This bolt closes an earthing clamp. It runs through a tapped hole, M10 x 1.5 - 6H, in a bronze body and presses a copper-skinned steel rod against a copper conductor.

Measure depths from the hole's outer face. The thread is 10 mm long, with a 90 degree countersink of 10.5 mm at the outer end. The rod's near side lies 11.0 mm deep with the largest rod and conductor and 23.1 mm with the smallest. Allow at least 3 mm beyond that, because the copper flattens. For fitting, the tip is drawn back to 10 mm deep, and the bolt may then stand 30 mm above the face.

It is turned with a 14 mm spanner at 17 N m, which makes 10 kN, or 13 kN with an oily thread. It must still undo after decades in wet soil. Quantity: 100,000 a year.

Reach sets the length. With 28 mm under the head and the thread ending 1.9 mm below it, the tip gets 26.8 mm deep before the thread runs out, just under 4 mm past the smallest pair. Drawn back for fitting, the bolt stands 24.5 mm above the face.

Phosphor bronze needs no coating in wet soil and sits well beside copper and bronze. On 58 mm² the stress is 172 MPa at 10 kN and 224 MPa at 13 kN. Soft wire would yield at that, so it must be ordered drawn to a 0.2% proof stress of at least 300 MPa.

At this quantity I cold head it from 9.03 mm wire, the thread's pitch diameter, then trim the hexagon and roll the thread. The 15.8 mm over the corners is under twice the wire, which two blows can form. A 0.4 mm radius joins neck and head.

The head is 14 mm across flats and 6.5 mm high, chamfered on both sides. It never touches the body, so it has no flange. The flat 7.2 mm tip presses on the rod, and its chamfer starts the thread.

The model, in CadQuery:

```python
"""Bolt, tip down: Z = 0 is the underside of the head, not the hole's outer face."""

from math import cos, radians, tan
import cadquery as cq

THREAD_D = 10
PITCH = 1.5
BOLT_L = 28  # reaches 3.7 past the smallest pair
THREAD_END = 1.9  # below the head
NECK_D = THREAD_D - 0.65 * PITCH  # the blank that the thread is rolled on
TIP_D = 7.2
NECK_R = 0.4
HEAD_AF = 14
HEAD_D = 15.8  # over the blunt corners
HEAD_FACE_D = 13
HEAD_H = 6.5
HEAD_CHAMFER = 30


def head_profile():
    """Half section of the head before its hexagon is trimmed, from the bearing face to the axis."""
    face, corner = HEAD_FACE_D / 2, HEAD_D / 2
    drop = (corner - face) * tan(radians(HEAD_CHAMFER))
    return [(face, 0), (corner, drop), (corner, HEAD_H - drop), (face, HEAD_H), (0, HEAD_H)]


r, neck = THREAD_D / 2, NECK_D / 2

hexagon = cq.Workplane("XY").polygon(6, HEAD_AF / cos(radians(30))).extrude(BOLT_L, both=True)

bolt = (
    cq.Workplane("XZ")
    .moveTo(0, -BOLT_L)
    .lineTo(TIP_D / 2, -BOLT_L)
    .lineTo(r, r - TIP_D / 2 - BOLT_L)
    .lineTo(r, -THREAD_END)
    .lineTo(neck, -THREAD_END)
    .lineTo(neck, -NECK_R)
    .tangentArcPoint((NECK_R, NECK_R), relative=True)
    .polyline(head_profile(), includeCurrent=True)
    .close()
    .revolve(360, (0, 0, 0), (0, 1, 0))
    .intersect(hexagon)
)

result = bolt
```
